We need the floor member for one side of a rolling frame that stands over a bed. Take the middle of its length as datum.

- A 40 mm square upright stands on top at the middle. Two angle brackets hold it, each with M6 screws 68 and 88 mm from the datum.
- Castors with M8 × 12 stems sit underneath, 325 mm either side. Their mounting face is 60 mm above the floor; the upright starts at 100 mm.
- Push-in caps for a 40 mm square section close the ends.
- Load: 353 N down through the upright, set off to the rear so that one castor carries about 234 N.
- Overall length up to 800 mm. Indoor use.

The workshop has a saw and no welder. Make 40 a year.

The two mounting heights leave exactly 40 mm, so a 40 mm slotted profile in 6063-T6 fits between castor and upright. Its slots take nuts for the M6 bracket screws and the M8 castor stems, so the piece needs no drilled hole: it is one saw cut at each end.

I make it 700 mm long. That leaves 25 mm of slot beyond each castor stem, enough for the nut to sit fully under the lips.

The rear castor bends the foot at the upright's face by 234 N × 305 mm = 71 N m. With a section modulus of about 4.5 cm³ that is 16 MPa, far below what the alloy bears. The core hole, 6.8 mm, takes the end caps' pins.

The part in FreeCAD (millimetres):

```python
"""Foot."""

import math

import FreeCAD as App
import Part
from FreeCAD import Vector

# size, corner, slot, lip, grip, wall, wide, deep, floor, core, void
P40 = (40, 4, 8.2, 4.5, 7, 2, 10.25, 12.2, 6, 6.8, 6.2)  # mates with slot 8 nuts
FOOT_L = 700

Z = Vector(0, 0, 1)


def rounded_square(size, radius):
    h = size / 2
    c = h - radius
    m = c + radius * math.sqrt(0.5)
    side = Part.LineSegment(Vector(h, -c, 0), Vector(h, c, 0)).toShape()
    arc = Part.Arc(Vector(h, c, 0), Vector(m, m, 0), Vector(c, h, 0)).toShape()
    edges = []
    for angle in (0, 90, 180, 270):
        edges += [side.rotated(Vector(), Z, angle), arc.rotated(Vector(), Z, angle)]
    return Part.Face(Part.Wire(edges))


def profile_section(size, corner, slot, lip, grip, wall, wide, deep, floor, core, void):
    h = size / 2
    half = [(slot / 2 + 0.6, h), (slot / 2, h - 0.6), (slot / 2, h - lip), (grip, h - lip), (grip, h - wall), (wide, h - wall),
            (wide, h - deep + wide - floor), (floor, h - deep)]
    points = [Vector(x, y, 0) for x, y in half[::-1] + [(-x, y) for x, y in half]]
    groove = Part.Face(Part.makePolygon(points + points[:1]))
    cuts = [groove.rotated(Vector(), Z, angle) for angle in (0, 90, 180, 270)]

    pos = wide + 1.75 + void / 2
    hollow = rounded_square(void, 1.4)
    cuts += [hollow.translated(Vector(x, y, 0)) for x in (-pos, pos) for y in (-pos, pos)]

    cuts.append(Part.Face(Part.Wire(Part.makeCircle(core / 2))))
    return rounded_square(size, corner).cut(cuts).Faces[0]


section = profile_section(*P40).translated(Vector(0, 0, -FOOT_L / 2))
foot = section.extrude(Vector(0, 0, FOOT_L))

result = foot
Part.show(result)
```
